Design the plate that joins a camera board to its tilt servo and swings with both through 180 degrees. Datum: tilt axis, midway between two fixed cheeks; x rearward, z along the lens.

- Servo: case top at z = 6.1. Ear holes for 2 x 8 mm screws at x = -8.6 and 19.4, z = 0; the ears' seating face is at y = 2.3, screws driven towards -y.
- Cheeks: y = 14 to 16 on both sides, tops 5.2 mm radius. The front edge dips between them.
- Pivot: fixed 4.0 mm pin, y = -17.05 to -18.5.
- Board: underside at z = 9.5, x = 3.3 to 37.8, centred on y = -1.2. Screw heads 1.33 mm high hang under it at x = 16.4, 10 mm either side of centre. Its header starts at x = 29.1. Ties (2.5 x 1.0 mm, wanting 3.5 mm slots) hold it at x = 5.8, 14.5 mm either side.
- A spare flat lead, 3.6 x 1.2 mm, clips in at the front.

Stall torque 0.16 N m; 4 N at the pivot. 50,000 a year.

I mould it in PA6 along the lens axis, with slides only for the pivot bore and the two ear-screw holes.

The plate is 1.9 mm thick, lies on the servo's case and ends at x = 28, 1.1 mm before the header. Its front lip is 25.6 mm wide, to pass between cheeks 28 mm apart. Two 2 mm lugs take the ear screws; stall loads each with 0.16 / 0.028 = 5.7 N.

The pivot ring is 1.8 mm thick with a 4.25 mm bore. Its inner face at y = -17.2 leaves 1.2 mm to the cheek, so the 1.0 mm strap can pass. A 3.5 mm notch in the ear's lower edge holds that tie's loop; on the other side the tie goes through a slot and round the edge.

Three ribs 1.5 mm high carry the board. That alone would leave 0.17 mm under the screw heads, so a 24 mm dish, 0.5 mm deep, gives them 0.67. Two barbed prongs at a notch in the lip take the spare lead.

CAD program (FreeCAD, mm):

```python
"""Tilt plate."""

import math
import FreeCAD as App
import Part
from FreeCAD import Vector

DRAFT = 0.6  # degrees, on moulded walls
LEAN = math.tan(math.radians(DRAFT))
CASE_L = 22.8
CASE_W = 12.2
CASE_NEAR = 6.0  # output axis to the lead's end
CASE_MID = CASE_L / 2 - CASE_NEAR
DECK_Z = 16.0
EAR_PITCH = 28.0
EAR_HOLES = [(CASE_MID + s * EAR_PITCH / 2, 0) for s in (-1, 1)]
SPLINE_TOP = 29.4
HORN_FACE = 1.7
HORN_T = 1.4
SERVO_H = SPLINE_TOP + HORN_FACE
CHEEK_OUT = 16
PIVOT_D = 4.0
PIVOT_PLAY = 0.25
TILT_BOTTOM = CHEEK_OUT + HORN_T - SERVO_H  # y of the tilt servo's bottom
PLATE_UNDER, PLATE_TOP = CASE_W / 2, 8.0
PLATE_Y, PLATE_W, PLATE_FRONT, PLATE_REAR, PLATE_R = -1.2, 35.6, 0.7, 28, 7.5
LIP_FRONT, LIP_Y, LIP_W = -9, -0.5, 25.6
STRIP_W, SLOT_W, SLOT_FROM, SLOT_TO = 1.8, 2.6, 4.0, 18.8
STUB_H = 1.5
REST_X, REST_W, REST_T = 27.2, 14, 1.2
DISH_D, DISH_DEPTH = 24, 0.5  # the round recess under the board
RIB_X, RIB_Y, RIB_W, RIB_T, RIB_H = -4.1, 2.2, 6.2, 1.0, 2.6
CLIP_X, CLIP_Y, CLIP_GAP, CLIP_BACK, CLIP_T, CLIP_W, CLIP_H, CLIP_BARB, CLIP_UNDER = -6.9, -8.8, 4.2, -5.4, 1.2, 1.7, 3.9, 0.8, 2.2
MOUNT_T, MOUNT_R, MOUNT_FOOT = 2.0, 2.2, 26
MOUNT_Y = TILT_BOTTOM + DECK_Z
RING_R, RING_FOOT = 4.4, 14
TIE_W = 2.5
TIE_SLOT_Z = 2.6
TIE_SLOT_W, TIE_SLOT_R = TIE_W + 1, 0.4  # the width that this tie asks of a slot
LENS_X = 16.4  # along the plate from the tilt axis
BOARD_L = 34.5
BOARD_W = 34
BOARD_FRONT = -13.1
BOARD_REAR = BOARD_FRONT + BOARD_L
BOARD_EDGE = 2.5
BOARD_HOLES = [(x, s * (BOARD_W / 2 - BOARD_EDGE)) for x in (BOARD_FRONT + BOARD_EDGE, BOARD_REAR - BOARD_EDGE) for s in (-1, 1)]
LONG_SCREW = (2, 8)
PILOT = 0.8


def polar(radius, degrees):
    return radius * math.cos(math.radians(degrees)), radius * math.sin(math.radians(degrees))


def tangent(point, radius, side):
    """Where a line from the point touches a circle about the origin."""
    return polar(radius, math.degrees(math.atan2(point[1], point[0]) + side * math.acos(radius / math.hypot(*point))))


def prism(points, direction):
    """A closed polygon, extruded."""
    return Part.Face(Part.makePolygon(points + points[:1])).extrude(direction)


def hanger(eye, radius, front, rear, y, thickness):
    """A drafted lug under the plate, from two points on its underside round an eye on the x axis."""
    a, b = (tangent((x - eye, PLATE_UNDER), radius, s) for x, s in ((front, 1), (rear, -1)))
    thin = (PLATE_UNDER + radius + 1) * LEAN
    y0 = y - thickness
    a, b = Vector(a[0] + eye, y0, a[1]), Vector(b[0] + eye, y0, b[1])
    sides = Part.makePolygon([a, Vector(front, y0, PLATE_UNDER), Vector(rear, y0, PLATE_UNDER), b])
    arc = Part.Arc(b, Vector(eye, y0, -radius), a).toShape()
    lug = Part.Face(Part.Wire(sides.Edges + [arc])).extrude(Vector(0, 2 * thickness, 0))
    drafted = prism([Vector(-PLATE_REAR, y - thickness / 2, PLATE_UNDER),
                     Vector(-PLATE_REAR, y - thickness / 2 + thin, -radius - 1),
                     Vector(-PLATE_REAR, y + thickness / 2 - thin, -radius - 1),
                     Vector(-PLATE_REAR, y + thickness / 2, PLATE_UNDER)], Vector(2 * PLATE_REAR, 0, 0))
    return lug.common(drafted)


RING_Y = PLATE_Y - PLATE_W / 2 + STRIP_W / 2
TIE_X = LENS_X + BOARD_HOLES[0][0]


def tie_slot():
    """A notch in the edge of the ring's ear: the tie's tail slides straight up behind the ear, and its loop is drawn into the notch."""
    deep = TIE_SLOT_Z + RING_R
    top, bottom = TIE_SLOT_W / 2, TIE_SLOT_W / 2 + deep * LEAN
    y0 = RING_Y - STRIP_W
    slot = prism([Vector(TIE_X - bottom, y0, TIE_SLOT_Z - deep), Vector(TIE_X + bottom, y0, TIE_SLOT_Z - deep),
                  Vector(TIE_X + top, y0, TIE_SLOT_Z), Vector(TIE_X - top, y0, TIE_SLOT_Z)], Vector(0, 2 * STRIP_W, 0))
    corners = [e for e in slot.Edges if e.BoundBox.YLength > 1 and e.CenterOfMass.z > TIE_SLOT_Z - 0.01]
    return slot.makeFillet(TIE_SLOT_R, corners)


def wire_clamp():
    """Two barbed prongs beside the lip's notch."""
    thin = 2 * CLIP_H * LEAN
    drafted = prism([Vector(CLIP_X - CLIP_T / 2, -PLATE_W, PLATE_TOP),
                     Vector(CLIP_X + CLIP_T / 2, -PLATE_W, PLATE_TOP),
                     Vector(CLIP_X + CLIP_T / 2 - thin, -PLATE_W, PLATE_TOP + CLIP_H),
                     Vector(CLIP_X - CLIP_T / 2 + thin, -PLATE_W, PLATE_TOP + CLIP_H)], Vector(0, 2 * PLATE_W, 0))
    prongs = []
    for s in (-1, 1):
        prong = prism([Vector(CLIP_X - CLIP_T, CLIP_Y + s * (CLIP_GAP / 2 + out), PLATE_TOP + up) for out, up in (
            (0, 0), (CLIP_W, 0), (CLIP_W - 0.2, CLIP_H), (-0.3, CLIP_H), (-CLIP_BARB, CLIP_UNDER + 0.5), (-CLIP_BARB, CLIP_UNDER), (-0.1, CLIP_UNDER))],
            Vector(2 * CLIP_T, 0, 0))
        tips = [e for e in prong.Edges if e.BoundBox.XLength > 1 and e.CenterOfMass.z > PLATE_TOP + CLIP_H - 0.01]
        prongs.append(prong.makeFillet(0.6, tips).common(drafted))
    return prongs


def rest(x, y, length, width):
    """A stub on the plate with 3 degrees of taper."""
    sections = []
    for z, inset in ((0, 0), (STUB_H, STUB_H * math.tan(math.radians(3)))):
        dx, dy = length / 2 - inset, width / 2 - inset
        sections.append(Part.makePolygon([Vector(x + i * dx, y + j * dy, PLATE_TOP + z)
                                          for i, j in ((-1, -1), (1, -1), (1, 1), (-1, 1), (-1, -1))]))
    return Part.makeLoft(sections, True, True)


def rib_section(z, inset):
    """The rib's rounded outline at a height above the plate."""
    r = 0.3 - inset
    dx, dy = RIB_T / 2 - 0.3, RIB_W / 2 - 0.3  # to the corners' centres
    up = PLATE_TOP + z
    edges = []
    corners = [(dx, -dy, -90), (dx, dy, 0), (-dx, dy, 90), (-dx, -dy, 180)]
    for i, (cx, cy, start) in enumerate(corners):
        p, q, m = (polar(r, start + turn) for turn in (0, 90, 45))
        first, last, middle = (Vector(RIB_X + cx + v[0], RIB_Y + cy + v[1], up) for v in (p, q, m))
        nx, ny, _ = corners[(i + 1) % 4]
        edges.append(Part.Arc(first, middle, last).toShape())
        edges.append(Part.LineSegment(last, Vector(RIB_X + nx + q[0], RIB_Y + ny + q[1], up)).toShape())
    return Part.Wire(edges)


left, right = PLATE_Y - PLATE_W / 2, PLATE_Y + PLATE_W / 2
lip = LIP_Y - LIP_W / 2, LIP_Y + LIP_W / 2
(front_eye, _), (rear_eye, _) = EAR_HOLES
post_y = MOUNT_Y + PLATE_UNDER * LEAN - MOUNT_T / 2
lugs = [hanger(0, RING_R, PLATE_FRONT, RING_FOOT, RING_Y, STRIP_W),
        hanger(front_eye, MOUNT_R, LIP_FRONT, front_eye + MOUNT_R + 0.2, post_y, MOUNT_T),
        hanger(rear_eye, MOUNT_R, rear_eye - MOUNT_R - 0.2, MOUNT_FOOT, post_y, MOUNT_T)]

thick = PLATE_TOP - PLATE_UNDER
plate = prism([Vector(x, y, PLATE_UNDER) for x, y in (
    (LIP_FRONT, lip[0]), (PLATE_FRONT, lip[0]), (PLATE_FRONT, left), (PLATE_REAR, left), (PLATE_REAR, right),
    (PLATE_FRONT, right), (PLATE_FRONT, lip[1]), (LIP_FRONT, lip[1]))], Vector(0, 0, thick))
plate = plate.makeFillet(PLATE_R, [e for e in plate.Edges if e.BoundBox.ZLength > 1 and e.CenterOfMass.x > PLATE_REAR - 0.01])
plate = plate.makeFillet(2, [e for e in plate.Edges if e.BoundBox.ZLength > 1 and (
    e.CenterOfMass.x < LIP_FRONT + 1 or e.CenterOfMass.x < PLATE_FRONT + 1 and e.CenterOfMass.y > right - 1)])

# the lip's rounded nose
nose = Part.makeBox(2.6, 2 * PLATE_W, 2.6, Vector(LIP_FRONT - 1.3, -PLATE_W, PLATE_TOP - 1.3))
nose = nose.cut(Part.makeCylinder(1.3, 2 * PLATE_W, Vector(LIP_FRONT + 1.3, -PLATE_W, PLATE_TOP - 1.3), Vector(0, 1, 0)))
plate = plate.cut(nose)

slot_y = (PLATE_W - 2 * STRIP_W - SLOT_W) / 2
for s in (-1, 1):
    plate = plate.cut(Part.makeBox(SLOT_TO - SLOT_FROM, SLOT_W, thick,
                                   Vector(SLOT_FROM, PLATE_Y + s * slot_y - SLOT_W / 2, PLATE_UNDER)))
plate = plate.cut(Part.makeBox(2 * (CLIP_BACK - LIP_FRONT), CLIP_GAP, thick,
                               Vector(2 * LIP_FRONT - CLIP_BACK, CLIP_Y - CLIP_GAP / 2, PLATE_UNDER)))
plate = plate.cut(Part.makeCylinder(DISH_D / 2, DISH_DEPTH,
                                    Vector((PLATE_FRONT + PLATE_REAR) / 2, PLATE_Y, PLATE_TOP - DISH_DEPTH)))

# the board's three rests
rests = [rest((SLOT_FROM + SLOT_TO) / 2, PLATE_Y + s * (PLATE_W - STRIP_W) / 2, SLOT_TO - SLOT_FROM, STRIP_W) for s in (-1, 1)]
rests.append(rest(REST_X, PLATE_Y, REST_T, REST_W))

# the rib has 1 degree of taper and a 0.2 chamfer round its top
slope = math.tan(math.radians(1))
rib = Part.makeLoft([rib_section(0, 0), rib_section(RIB_H - 0.2, (RIB_H - 0.2) * slope),
                     rib_section(RIB_H, RIB_H * slope + 0.2)], True, True)

plate = plate.multiFuse(rests + [rib] + lugs + wire_clamp()).removeSplitter()

plate = plate.cut(Part.makeCylinder((PIVOT_D + PIVOT_PLAY) / 2, 2 * STRIP_W, Vector(0, RING_Y - STRIP_W, 0), Vector(0, 1, 0)))
plate = plate.cut(tie_slot())
for x, z in EAR_HOLES:
    plate = plate.cut(Part.makeCylinder(PILOT * LONG_SCREW[0] / 2, 2 * MOUNT_T, Vector(x, post_y - MOUNT_T, z), Vector(0, 1, 0)))

result = plate.removeSplitter()
Part.show(result)
```
